Its height sets how far a pipette's piston can rise, and so the dose. Heights are from the nut's underside, with the dial at full volume.

- Nut: M10 x 0.75, 7 mm long, fixed.
- Below the nut, a hexagonal cup, 12.12 mm across flats at its floor and 12.45 mm at its mouth, reaches from -0.3 down to a floor at -16.2 mm. This piece must turn it at every height.
- Working travel: 13.5 mm down from full volume, with 0.6 mm to spare at either end before it stops.
- A sliding hexagon rod, 4 mm across flats, passes through and turns it. A clip on the rod, 6 mm across and 0.6 mm thick, comes up from below and must stop at +6.9 mm, with up to 6.6 N.
- Above the nut, a moving tube of 13 mm bore surrounds it.
- Greased; steamed at 121 °C.
- 50,000 needed each year.

The piece needs a hexagon below, a thread above and a hexagonal hole through it. Bar of 12 mm across flats gives the lower hexagon for nothing, so I turn it from stainless 303. The flange is 1.5 mm thick: between nut and cup floor that leaves 13.5 mm of travel and 0.6 mm at each end.

The M10 x 0.75 thread runs to 23 mm from the underside, behind a relief groove 2 mm wide where the threading tool runs out. At least 5 mm of it stays in the nut. Its lead angle is 1.4 degrees, so the clip's push can't turn it.

From below, a 6.5 mm bore goes in 9 mm. Its end is the shoulder for the clip, at the height asked. It also shortens the hexagonal hole, 4.1 mm across flats, to 14 mm of broaching. The wall is thinnest at the relief: (8.9 - 6.5) / 2 = 1.2 mm.

The part in build123d (millimetres):

```python
"""Volume screw. Heights are from its own underside, which is 2.1 mm below the nut's at full volume."""

from build123d import *

ROD_AF, ROD_PLAY, SCREW_D, SCREW_L, SCREW_BORE, SCREW_DEEP, FLANGE_AF, FLANGE_T = 4, 0.1, 10, 23, 6.5, 9, 12, 1.5  # M10 x 0.75
RELIEF_D = 8.9
RELIEF_W = 2
SCREW_CHAMFER = 0.6
UP = (Align.CENTER, Align.CENTER, Align.MIN)


def turned(*points, axis=Axis.Z, mode=Mode.ADD):
    """Revolves (radius, height) points into the piece that is being built."""
    with BuildSketch(Plane.XZ if axis == Axis.Z else Plane.XY) as profile:
        Polygon(*points, align=None)
    return revolve(profile.sketch, axis, mode=mode)


def hexagon(across_flats):
    return RegularPolygon(across_flats / 2, 6, major_radius=False)


start = FLANGE_T + RELIEF_W
with BuildPart() as screw:
    with BuildSketch():
        hexagon(FLANGE_AF)
    extrude(amount=FLANGE_T)
    turned((0, FLANGE_T), (RELIEF_D / 2, FLANGE_T), (RELIEF_D / 2, start), (SCREW_D / 2, start), (SCREW_D / 2, SCREW_L - SCREW_CHAMFER),
           (SCREW_D / 2 - SCREW_CHAMFER, SCREW_L), (0, SCREW_L))
    Cylinder(SCREW_BORE / 2, SCREW_DEEP, align=UP, mode=Mode.SUBTRACT)
    with BuildSketch():
        hexagon(ROD_AF + ROD_PLAY)
    extrude(amount=SCREW_L, mode=Mode.SUBTRACT)

result = screw.part
```
